- Purpose: keep the inner rings of a load wheel's two bearings at their distance.
- Bearings: 6209, 45 x 85 x 19 mm. The facing sides of the inner rings are 50 mm apart.
- Hub between the bearings: narrowest bore 57 mm, on the wheel's axis.
- Axle: 44.97 mm diameter. It is pushed in last, through both bearings and this part, when nobody can see or reach inside.
- The wheel has 1 mm of end play in the frame, so nothing clamps the stack.
- Sealed space, some grease.
- 400 a year.

The hard moment is assembly: the part hangs loose inside the hub, and the axle must still find its way through.

So the hub centres it. An outside diameter of 56 mm leaves 0.5 mm all round in the 57 mm bore. The bore is 45.5 mm, which lets the axle slide freely. If the sleeve drops by the full 0.5 mm, its bore overlaps the axle's edge by about 0.24 mm. A 1 mm chamfer at each end of the bore leads the axle over that step, from either side.

The length is 50 mm, with both faces turned square, since they set the bearings' distance. Small outer chamfers of 0.5 mm remove the burrs. Load is slight, so turned S355 is enough, blackened against rust.

The model, in build123d:

```python
"""Wheel sleeve."""

import math
from build123d import *

UP = (0, 0, 1)


def sin(a):
    return math.sin(math.radians(a))


def cos(a):
    return math.cos(math.radians(a))


def tan(a):
    return sin(a) / cos(a)


def bend_at(before, corner, after, radius):
    """Start, middle and end of the arc that rounds a corner."""
    a, b = (before - corner).normalized(), (after - corner).normalized()
    half = a.get_angle(b) / 2
    return corner + a * (radius / tan(half)), corner + (a + b).normalized() * (radius / sin(half) - radius), corner + b * (radius / tan(half))


def rounded(points, radii, closed):
    """Lines through the points, with an arc at each that has a radius."""
    stops = [bend_at(points[k - 1], p, points[(k + 1) % len(points)], r) if r else (p,) for k, (p, r) in enumerate(zip(points, radii))]
    edges = []
    for here, there in zip(stops, stops[1:] + [stops[0] if closed else None]):
        if len(here) == 3:
            edges.append(Edge.make_three_point_arc(*here))
        if there and (there[0] - here[-1]).length > 1e-6:
            edges.append(Edge.make_line(here[-1], there[0]))
    return Wire(edges)


def turned(profile, at=(0, 0, 0), way=UP, mode=Mode.ADD):
    """Revolves a profile of (radius, height) or (radius, height, corner radius)."""
    face = Face(rounded([Vector(p[0], 0, p[1]) for p in profile], [p[2] if len(p) > 2 else 0 for p in profile], True))
    add(Plane(at, z_dir=way) * Solid.revolve(face, 360, Axis.Z), mode=mode)


WHEEL_W = 96
BEARING_IN = 4
BEARING_6209 = (45, 85, 19)
SLEEVE_L = WHEEL_W - 2 * (BEARING_IN + BEARING_6209[2])

half = [(22.75, 1), (23.75, 0), (27.5, 0), (28, 0.5)]
with BuildPart() as part:
    turned([*half, *((r, SLEEVE_L - z) for r, z in reversed(half))])

result = part.part
```
